At the end of each drone arm, one housing joins tube, motor and spray nozzle and holds the motor's controller; 1,600 are needed a year. The datum is the rotor axis at the tube's height. The 40 mm tube stops 58 mm short of it, under a separate clamp cap with M4 screws at 68 and 106 mm, ±27 mm across, and a vertical 5 mm pin at 87 mm. The motor's base seats 10 mm up, with a 93.9 mm spigot and four M4 threads on an 81 mm circle; its 100 mm flange starts at 12.2 mm, and its 104 mm rotor turns from 18 mm up. The controller, 54 x 62 x 19 mm with 18 mm corner radii in plan, must shed heat. Below, at 22 mm down, hang a nozzle rod's 40 mm flange, with four M3 screws on a 31 mm circle, and a lamp 61 mm inboard. Thrust is 210 N, peak torque 9 N m. Rain enters through the motor.

Heat, clamping and an upright rotor axis all favour one solid piece, so the pod is milled from 6061-T6 and anodised. The controller lies on the 4 mm floor of a 98 mm cup, and the metal carries its heat to the air.

Four bosses inside the cup carry the motor's base exactly where its screws pull. A 94 mm recess centres it. The screws enter from below in 6.5 mm deep counterbores. The floor is tapped M3 for the nozzle's flange, and a 4 mm hole drains rain.

The lower half of the tube clamp is part of the pod, with ears 7 mm thick for the M4 threads. Thrust tries to lever it off the tube, about the tube's end: 210 × 58 / (106 − 58) = 254 N on the far pair of screws, or 127 N each. A pin hole fixes the pod's angle, so the rotor can't lean if the clamp slips. A 20 mm passage leads the wires from the tube into the cup, and a small upright wall covers the tube's end above the rim.

The model, in build123d:

```python
"""Motor pod."""

import math
from build123d import *

CLEAR = {3: 3.4, 4: 4.5, 5: 5.5, 6: 6.6}  # clearance holes
G_QUARTER = 13.16  # G1/4 pipe thread
PITCH = {3: 0.5, 4: 0.7, 5: 0.8, 6: 1.0, G_QUARTER: 1.337}
UP = (Align.CENTER, Align.CENTER, Align.MIN)
X = Vector(1, 0, 0)
Z = Vector(0, 0, 1)


def polar(r, degrees):
    return r * math.cos(math.radians(degrees)), r * math.sin(math.radians(degrees))


def ring_of(r, count, first=0):
    return [polar(r, first + 360 * k / count) for k in range(count)]


def both_sides(half):
    """A closed outline from its +y half."""
    return [*half, *((p[0], -p[1], *p[2:]) for p in reversed(half) if p[1])]


def shape(corners, inset=0.0):
    """A face through corners (x, y) or (x, y, radius), drawn in by inset."""
    points = [Vector(c[0], c[1]) for c in corners]
    hand = math.copysign(1, sum(a.cross(b).Z for a, b in zip(points, points[1:] + points[:1])))
    turns = []
    for k, corner in enumerate(corners):
        a, b = (points[k] - points[k - 1]).normalized(), (points[(k + 1) % len(points)] - points[k]).normalized()
        bend = math.atan2(a.cross(b).Z, a.dot(b))
        at = points[k] + Z.cross(a + b).normalized() * (hand * inset / math.cos(bend / 2))
        r = max(corner[2] - inset * hand * math.copysign(1, bend), 0.5) if len(corner) > 2 and corner[2] else 0
        run = r * math.tan(abs(bend) / 2)
        turns.append((at - a * run, at + (b - a).normalized() * (r / math.cos(bend / 2) - r), at + b * run))
    edges = []
    for (start, middle, end), following in zip(turns, turns[1:] + turns[:1]):
        if (end - start).length > 1e-6:
            edges.append(Edge.make_three_point_arc(start, middle, end))
        if (following[0] - end).length > 1e-6:
            edges.append(Edge.make_line(end, following[0]))
    face = Face(Wire(edges))
    return face if face.normal_at().Z > 0 else -face


def facing(point, way, x=None):
    """A place whose z points along way."""
    return Location(Plane(Vector(point), x_dir=x, z_dir=Vector(way)))


def peg(point, way, d, length, mode=Mode.ADD):
    with Locations(facing(point, way)):
        Cylinder(d / 2, length, align=UP, mode=mode)


def hole(at, along, d, depth, tap=0, sink=0, ream=False):
    """One hole, from its mouth inward. tap: the thread's length; sink: a countersink's diameter."""
    return dict(at=Vector(at), along=Vector(along), d=d, depth=depth, tap=tap, sink=sink, ream=ream)


def drill(holes):
    tools = []
    for h in holes:
        r = h["d"] / 2
        core = r - PITCH[h["d"]] / 2 if h["tap"] else r
        profile = [(0, 0), (h["sink"] / 2, 0), (r, h["sink"] / 2 - r)] if h["sink"] else [(0, 0), (r, 0)]
        if 0 < h["tap"] < h["depth"]:
            profile += [(r, h["tap"]), (core, h["tap"]), (core, h["depth"]), (0, h["depth"] + 0.6 * core)]
        else:
            profile += [(r, h["depth"] - 0.6 * r * h.get("blind", 0)), (0, h["depth"])]
        tools.append(facing(h["at"], h["along"]) * Solid.revolve(Plane.XZ * shape(profile), 360, Axis.Z))
    add(tools, mode=Mode.SUBTRACT)


def bored(points, d, top, depth, **more):
    """Holes straight down from z = top."""
    return [hole((x, y, top), -Z, d, depth, **more) for x, y in points]


def grid(xs, ys):
    return [(x, y) for x in xs for y in ys]


def pm(value):
    return value, -value


TUBE_D = 40
TUBE_SHORT = 58
CROSS_PIN_D = 5
POD_D, POD_WALL, POD_LOW, POD_TOP, POD_FLOOR = 98, 3, -22, 12, 4
POD_SEAT_D, POD_SEAT = 94, 2  # centres the motor base
POD_SCREWS, POD_BOSS_R, POD_SINK = ring_of(40.5, 4, 45), 5.5, (8, 6.5)
CLAMP_FROM, CLAMP_ROUND, CLAMP_R, CLAMP_GAP = -115, -82, 23, 0.5  # a split clamp for the 40 mm tube
EAR_Y = 31
EAR_T = 7
CLAMP_SCREWS = grid((-106, -68), pm(27))
POD_PIN_X = -87  # a spring pin through cap, tube and pod sets the rotor axis upright and keeps it so
ROD_SCREWS = ring_of(15.5, 4, 45)
TUBE_STOP = (4.5, 32, 8)
POD_CABLE = (-3, 20)
LAMP_LEAD_X = -54
POD_DRAIN_X = 38  # lets out rain that comes in through the motor


def pod_holes():
    holes = [hole((x, y, POD_LOW), Z, CLEAR[4], POD_TOP - POD_LOW) for x, y in POD_SCREWS]
    holes += [hole((x, y, POD_LOW), Z, 3, POD_FLOOR, tap=POD_FLOOR) for x, y in ROD_SCREWS]
    holes += [hole((LAMP_LEAD_X, 0, POD_LOW), Z, 4, 12), hole((POD_DRAIN_X, 0, POD_LOW), Z, 4, POD_FLOOR), hole((POD_PIN_X, 0, POD_LOW), Z, CROSS_PIN_D, 3)]
    return holes + bored(CLAMP_SCREWS, 4, -CLAMP_GAP, EAR_T, tap=EAR_T)


def pod_bevel(side):
    """The corner that is cut from under the clamp's mouth, in (y, z)."""
    return [(side * 11, POD_LOW - 1), (side * (CLAMP_R + 1), POD_LOW + CLAMP_R - 11), (side * (CLAMP_R + 1), POD_LOW - 1)]


under_ear, neck = -CLAMP_GAP - EAR_T, CLAMP_R
with BuildPart() as part:
    with BuildSketch(Plane.XY.offset(POD_LOW)) as plan:
        Circle(POD_D / 2)
        Rectangle(-CLAMP_FROM, 2 * neck, align=(Align.MAX, Align.CENTER))
        fillet([v for v in plan.vertices() if abs(abs(v.Y) - neck) < 0.01 and v.X > CLAMP_FROM + 1], 6.5)
    extrude(amount=POD_TOP - POD_LOW)
    with Locations((-TUBE_SHORT, 0, -CLAMP_GAP)):
        Box(70, 80, 30, align=(Align.MAX, Align.CENTER, Align.MIN), mode=Mode.SUBTRACT)
    with Locations((-TUBE_SHORT, 0, POD_TOP)):  # closes the tube's end
        Box(*TUBE_STOP, align=(Align.MIN, Align.CENTER, Align.MIN))
    ears = [(CLAMP_FROM, EAR_Y), (-TUBE_SHORT - 4, EAR_Y, 3), (-TUBE_SHORT - 4, neck, 4.2), (-TUBE_SHORT + 1, neck)]
    extrude(Pos(0, 0, under_ear) * shape(both_sides(ears)), amount=EAR_T)
    extrude(Plane.YZ.offset(CLAMP_FROM) * shape(pod_bevel(1)), amount=CLAMP_ROUND - CLAMP_FROM, mode=Mode.SUBTRACT)
    extrude(Plane.YZ.offset(CLAMP_FROM) * shape(pod_bevel(-1)), amount=CLAMP_ROUND - CLAMP_FROM, mode=Mode.SUBTRACT)
    peg((CLAMP_FROM, 0, 0), X, TUBE_D, -TUBE_SHORT - CLAMP_FROM, Mode.SUBTRACT)
    with BuildSketch(Plane.XY.offset(POD_TOP)) as room:
        Circle(POD_D / 2 - POD_WALL)
        with Locations(*POD_SCREWS):
            Circle(POD_BOSS_R + 0.5, mode=Mode.SUBTRACT)
        fillet([v for v in room.vertices() if min(abs(v.X), abs(v.Y)) > 10], 5.5)
    extrude(amount=POD_LOW + POD_FLOOR - POD_TOP, mode=Mode.SUBTRACT)
    peg((0, 0, POD_TOP), -Z, POD_SEAT_D, POD_SEAT, Mode.SUBTRACT)
    peg((-TUBE_SHORT, 0, POD_CABLE[0]), X, POD_CABLE[1], 20, Mode.SUBTRACT)
    for x, y in POD_SCREWS:
        peg((x, y, POD_LOW), Z, *POD_SINK, Mode.SUBTRACT)
    drill(pod_holes())

result = part.part
```
